Supports in pairs, 50 mm apart, hold the running gear of a tidal-flat robot's two tracks; 80 are needed a year. In mm rearward of the robot's middle and above ground, each takes 16 mm pins at x −565, −315, −65, 185 (z 212) and at (400, 240); 48 mm roller hubs at x −220, 180, 455 (z 325); M8 damper bolts at x −380, −130, 120, 370 (z 304); 20 mm spacers at (−335, 292), (20, 305), (258, 298); 10 mm square tabs at (−424, 287 ± 33), beside a jack screw's head; and an idler shoe 56 mm high, from 28 mm ahead to 34 mm behind its axle at (−578, 287), sliding 20 mm forward and 40 mm back. In seawater and mud each damper loads a pair with up to 2,650 N, and guide horns pass 12 mm outside the support's inner face.

All interfaces lie in one plane, so a flat plate does the job. I choose 8 mm 6061-T6, which leaves 4 mm to the passing horns. A damper puts 1,325 N on each plate; on an 8 mm bolt that is 1,325 / (8 × 8) = 21 MPa.

Laser cutting gives the outline, slots and windows in one operation. The pin holes are reamed to 16 mm afterwards, because they set where the suspension arms swing. Anodising protects the plate from seawater.

The outline follows the loads, with lobes round the pins and roller hubs and a narrower band between. The idler's slot is 56.4 mm high, which leaves 0.2 mm above and below its shoe. Five windows lighten the plate; the front one also lets a spanner reach the jack screw. No feature has a hand, so one plate fits all four places.

CAD program (CadQuery, mm):

```python
"""Frame plate, drawn lying flat: x runs rearward from the robot's middle, y is the height above ground (z in the brief), and z runs through the thickness."""

import math
import cadquery as cq

BELT_T = 14
LUG_H = 14
WHEEL_D = 136
WHEEL_Z = WHEEL_D / 2 + BELT_T + LUG_H
WHEEL_X = [-345 + 250 * k for k in range(4)]
ARM_REACH = (220, -116)  # from a swing arm's pivot to its wheel
PIVOTS = [(x - ARM_REACH[0], WHEEL_Z - ARM_REACH[1]) for x in WHEEL_X]
EYE_TOP = (185, 92)
IDLER = (-578, 287)
TAKE_UP = 20
SLACK_OFF = 40
SHOE_R = 28
SHOE_TAIL = 34
SHOE_PLAY = 0.2
JACK_X = -424
JACK_T = 10
JACK_TAB = 33
PLATE_NOSE, PLATE_CHIN = 40, 24  # the frame plate's radii round the idler's slot and the first pivot
ROLLERS = [(x, 325) for x in (-220, 180, 455)]
BEAMS = [(-335, 292), (20, 305), (258, 298)]
TAIL_STAY = (400, 240)  # a pin like the pivots' ties the frame plates' tails together
FRAME_T = 8
HUB_SPIGOT = 48
PIN_SPIGOT = 16
SPACER_SPIGOT = 20


def outline(points, origin=(0, 0)):
    """A closed wire through (x, y, radius), about the origin."""
    corners = []
    for before, here, after in zip(points[-1:] + points[:-1], points, points[1:] + points[:1]):
        p, size = cq.Vector(*here[:2]), here[2]
        a = (cq.Vector(*before[:2]) - p).normalized()
        b = (cq.Vector(*after[:2]) - p).normalized()
        half = a.getAngle(b) / 2
        run = size / math.tan(half)
        middle = p + (a + b).normalized() * (size / math.sin(half) - size)
        corners.append((p + a * run, middle, p + b * run))
    last = corners[0][0]
    wire = cq.Workplane("XY", origin=(*origin, 0)).moveTo(last.x, last.y)
    for start, middle, end in corners:
        if (start - last).Length > 1e-6:
            wire = wire.lineTo(start.x, start.y)
        wire = wire.threePointArc((middle.x, middle.y), (end.x, end.y))
        last = end
    return wire.close()


def damper_eyes():
    return [(x + EYE_TOP[0], z + EYE_TOP[1]) for x, z in PIVOTS]


def shoe_outline(grow=0, ahead=0, behind=0):
    """An idler's slide shoe, about the axle; drawn out ahead and behind, the slot in which it runs."""
    r, tail = SHOE_R + grow, SHOE_TAIL + grow + behind
    return [(-r - ahead, -r, r), (tail, -r, 4 + grow), (tail, r, 4 + grow), (-r - ahead, r, r)]


def make_frame_plate():
    edge, waist = 338, 234
    lower = [corner for x, z in PIVOTS[1:] for corner in ((x - 58, waist, 15), (x - 26, z - 27, 20), (x + 26, z - 27, 20), (x + 62, waist, 15))]
    upper = [corner for x, z in ROLLERS[1::-1] for corner in ((x + 60, edge, 20), (x + 20, z + 34, 30), (x - 20, z + 34, 30), (x - 60, edge, 20))]
    (x0, z0), (xr, zr), nose = PIVOTS[0], ROLLERS[2], IDLER[0] - TAKE_UP - PLATE_NOSE
    plate = outline(
        [(nose, edge - 6, PLATE_NOSE), (nose, 274, PLATE_NOSE), (x0 - 12, z0 - PLATE_CHIN, PLATE_CHIN), (x0 + 26, z0 - PLATE_CHIN, 20), (x0 + 85, waist, 15), *lower, (310, waist, 15), (356, 182, 15), (445, 232, 25),
         (xr + 34, zr - 14, 30), (xr + 34, zr + 34, 30), (xr - 20, zr + 34, 30), (xr - 60, edge, 20), *upper]
    ).extrude(FRAME_T)
    plate = plate.pushPoints(ROLLERS).circle((HUB_SPIGOT + 0.3) / 2).cutBlind(FRAME_T)
    plate = plate.cut(outline(shoe_outline(SHOE_PLAY, TAKE_UP - SHOE_PLAY, SLACK_OFF), IDLER).extrude(FRAME_T))
    plate = (
        plate
        .pushPoints([(JACK_X, IDLER[1] - JACK_TAB), (JACK_X, IDLER[1] + JACK_TAB)])  # for the jack plate's tabs
        .rect(JACK_T + 0.3, JACK_T + 0.3).cutBlind(FRAME_T)
        .pushPoints([*PIVOTS, TAIL_STAY]).circle(PIN_SPIGOT / 2).cutBlind(FRAME_T)
        .pushPoints(BEAMS).circle((SPACER_SPIGOT + 0.3) / 2).cutBlind(FRAME_T)
        .pushPoints(damper_eyes()).circle(8.4 / 2).cutBlind(FRAME_T)
    )
    for window in ([(-470, 264), (-405, 272), (-405, 305), (-470, 310)], [(-295, 268), (-190, 262), (-215, 286), (-300, 290)], [(-98, 270), (0, 270), (-28, 298), (-85, 294)],
                   [(38, 250), (106, 250), (64, 284)], [(236, 250), (350, 250), (298, 292)]):
        plate = plate.cut(outline([(*corner, 3) for corner in window]).extrude(FRAME_T))
    return plate


result = make_frame_plate()
```
